- Seals the cover of a pool robot's debris basket, so that dirty water can't slip past the filter cloth.
- Sits in a groove on the cover's underside. Datum: the middle of the groove's front outer wall.
- Groove, outer wall: 244 mm wide, from 0 to 184 mm, corner radius 14.
- Groove, inner wall: 234 mm wide, from 5 to 178.2 mm, corner radius 9.
- With the cover shut, 2.1 mm remain between the groove's floor and the flat rim of the basket.
- The cover is held only by four hand-opened plastic catches, so the closing force must be low.
- It must stay in the groove when the cover is taken off and rinsed, about weekly.
- Chlorinated or salt water.
- 30,000 pieces a year.

The catches are light, so the seal must be soft over a length of more than 800 mm. Closed-cell foam does that and doesn't soak up dirty water.

The ring is 3 mm thick. In the 2.1 mm gap it is squeezed by 30%, which also takes up some warp in the two mouldings.

It has to stay put without glue, so it is cut wider than its groove. Outside it is 245 × 185 mm, 0.5 mm over the outer wall all round. Its hole is 0.25 mm smaller than the inner wall all round. Along the front and sides a 5.75 mm strip thus sits in a 5 mm groove. The rear is 0.8 mm wider in both, so the pinch is 0.75 mm all round.

The shape is flat with one thickness, so it is die cut from sheet and needs no mould.

CAD program (build123d, mm):

```python
"""Filter gasket. The brief's datum, the middle of the groove's front outer wall, lies at x = 0, y = 53; y runs rearward."""

import math
from build123d import *

BASKET_TOP = [(120, 55, 12), (120, 235, 12)]
BASKET_WALL = 2.3
GASKET_T = 3


def whole(half):
    """An outline from its right half."""
    return [*half, *((-x, *rest) for x, *rest in half[::-1] if x)]


def turns(corners):
    """Each corner with its radius and the directions in and out of it."""
    points = [Vector(c[0], c[1]) for c in corners]
    return [(p, c[2] if len(c) > 2 else 0, (p - points[k - 1]).normalized(), (points[(k + 1) % len(points)] - p).normalized())
            for k, (p, c) in enumerate(zip(points, corners))]


def grown(corners, amount):
    """An outline offset outward."""
    amount *= math.copysign(1, sum(a[0] * b[1] - a[1] * b[0] for a, b in zip(corners, [*corners[1:], corners[0]])))
    out = []
    for p, radius, before, after in turns(corners):
        q = p + (before + after).cross(Vector(0, 0, 1)) * (amount / (1 + before.dot(after)))
        out.append((q.X, q.Y, radius and max(radius + amount * math.copysign(1, before.cross(after).Z), 0.5)))
    return out


def outline(corners):
    """A face from corners (u, v) or (u, v, radius)."""
    ends, edges = [], []
    for p, radius, before, after in turns(corners):
        half = math.radians(before.get_angle(after)) / 2
        ends.append((p - before * radius * math.tan(half), p + after * radius * math.tan(half),
                     p + (after - before).normalized() * radius * (1 / math.cos(half) - 1) if radius * half > 1e-6 else None))
    for (_, last, _), (start, end, middle) in zip([ends[-1], *ends], ends):
        edges.append(Edge.make_line(last, start))
        if middle is not None:
            edges.append(Edge.make_three_point_arc(start, middle, end))
    face = Face(Wire(edges))
    return face if face.normal_at().Z > 0 else -face


FILTER_LIP = grown([(x, min(y, BASKET_TOP[1][1] - 0.8), r) for x, y, r in whole(BASKET_TOP)], -BASKET_WALL - 0.7)
GASKET = [grown(whole(BASKET_TOP), 2.5), grown(FILTER_LIP, -0.25)]  # foam, pressed into the groove between the cover's lip and rib

with BuildPart() as gasket:
    with BuildSketch():
        add(outline(GASKET[0]))
        add(outline(GASKET[1]), mode=Mode.SUBTRACT)
    extrude(amount=GASKET_T)

result = gasket.part
```
